Three joints of a robot arm each need a part that carries the gear's output to the neighbouring link, 120 a year, with up to 190 Nm passing through. From the gear's output face as datum, the gear offers a 63 mm centring bore, sixteen M4 threads on a 77 mm circle and a projecting 4 mm dowel on that circle; the motor shaft's 20 mm nose reaches 3.5 mm past the face and needs a 20 × 26 × 4 mm lip seal, and a 15.47 mm cable tube is bonded in on the axis, ending 12.5 mm out, and its wires leave through a nylon bush that snaps into a 12.7 mm hole in a 1.5 mm wall. The neighbouring link's neck starts 7 mm out, bored 106 mm and 10.4 mm deep, with eight radial M4 screws 5.4 mm inside it and a slot for a 4 mm pin, while the drive's housing surrounds the part with a 114.4 mm bore that must be sealed against splashes.

The part centres five things on one axis, so it is turned from 6061-T6 bar, then milled, drilled and anodised.

- **Disc:** 7 mm thick and 113.8 mm across, running 0.3 mm clear of the housing. A groove 110 mm in diameter and 3.15 mm wide holds a 2.5 mm O-ring, squeezed 0.3 mm.
- **Gear side:** a 62.96 mm pilot centres it. The dowel therefore gets a radial slot, 4.02 mm wide, which sets only the angle. Sixteen screws share 190 Nm at about 310 N each.
- **Link side:** a 105.94 mm spigot, 10 mm long, takes the eight radial threads and the clocking pin.
- **Middle:** a 26 mm hub holds the cable tube against a 1.5 mm wall, with the lip seal's seat on the gear side.

The pocket milled between hub and spigot takes out metal and gives the screw heads their room.

CAD program (CadQuery, mm):

```python
"""Large output flange. The gear's output face lies at z = -58, and the neighbouring link lies toward -z."""

import cadquery as cq

FIT = 0.04
NECK_FIT = 0.06
CLOSE = 0.02
SLOT_ROOM = 1
TUBE_STOP = 1.5
NOSE_PAST = 1.5
EDGE = 0.3

# the neck
bore, spigot, hollow = 106, 10, 93
neck_m, neck_count, screws_at, pin = 4, 8, 5.4, 4

# the sizes from here on lie inside
seam = 65
flange_d, flange_t = 113.8, 7
seal_d, seal_groove = 110, 3.15
pilot, pilot_t = 63, 2
out_circle, out_count, out_clear, dowel = 77, 16, 4.5, 4  # the bolt circles of a size 25 hat-type gear
lip_seal = (20, 26, 4)  # lip_seal: shaft, bore and width
flange_hub = (26, 7)
tube, bush = 15.5, 12.7

gear_face = flange_t - seam
seal_z = gear_face + pilot_t - lip_seal[2]
nose = seal_z - NOSE_PAST
flange_end = -seam - flange_hub[1]


def evenly(count):
    return [180 / count + 360 * k / count for k in range(count)]


def output_flange():
    """From the gear's side it takes the rotor's lip seal and, in its hub, the cable tube."""
    e = EDGE
    middle = (gear_face - seam) / 2
    groove_low, groove_high = middle - seal_groove / 2, middle + seal_groove / 2
    low, top = -seam - spigot, gear_face + pilot_t
    spigot_r, rim_r, groove_r, pilot_r = (bore - NECK_FIT) / 2, flange_d / 2, seal_d / 2, (pilot - FIT) / 2
    hollow_r, bush_r, tube_r = hollow / 2, bush / 2, tube / 2
    nose_r, seal_r = (lip_seal[0] + 1) / 2, lip_seal[1] / 2
    nose_z, stop_z = nose - 0.7, flange_end + TUBE_STOP
    points = [
        (spigot_r - e, low), (spigot_r, low + e),
        (spigot_r, -seam),
        (rim_r - e, -seam), (rim_r, -seam + e),
        (rim_r, groove_low - e), (rim_r - e, groove_low),
        (groove_r, groove_low), (groove_r, groove_high),
        (rim_r - e, groove_high), (rim_r, groove_high + e),
        (rim_r, gear_face - e), (rim_r - e, gear_face),
        (pilot_r, gear_face),
        (pilot_r, top - e), (pilot_r - e, top),
        (seal_r + e, top), (seal_r, top - e),
        (seal_r, seal_z),
        (nose_r + e, seal_z), (nose_r, seal_z - e),
        (nose_r, nose_z),
        (tube_r + e, nose_z), (tube_r, nose_z - e),
        (tube_r, stop_z),
        (bush_r + e, stop_z), (bush_r, stop_z - e),
        (bush_r, flange_end + e), (bush_r + e, flange_end),
        (hollow_r, flange_end),
        (hollow_r, low + e), (hollow_r + e, low),
    ]
    return cq.Workplane("XZ").polyline(points).close().revolve(360, (0, 0, 0), (0, 1, 0))


def flange_slot():
    """The pilot centres the flange, and a dowel that stands in the gear clocks it."""
    width = dowel + CLOSE
    return (
        cq.Workplane("XY", origin=(out_circle / 2, 0, -seam))
        .slot2D(SLOT_ROOM + width, width)
        .extrude(flange_t)
    )


def spigot_hole(d, angle):
    depth = (bore - hollow) / 2 + 0.5
    return (
        cq.Workplane("YZ", origin=((bore - NECK_FIT) / 2 - depth, 0, -seam - screws_at))
        .circle(d / 2)
        .extrude(depth + 0.01)
        .rotate((0, 0, 0), (0, 0, 1), angle)
    )


hub_recess = (
    cq.Workplane("XY", origin=(0, 0, flange_end))
    .circle(hollow / 2)
    .circle(flange_hub[0] / 2)
    .extrude(flange_hub[1])
)

out_holes = (
    cq.Workplane("XY", origin=(0, 0, -seam))
    .polarArray(out_circle / 2, 180 / out_count, 360, out_count)
    .circle(out_clear / 2)
    .extrude(flange_t)
)

flange = output_flange().cut(hub_recess).cut(flange_slot()).cut(out_holes)
for angle in evenly(neck_count):
    flange = flange.cut(spigot_hole(neck_m, angle))
flange = flange.cut(spigot_hole(pin, 0))

result = flange
```
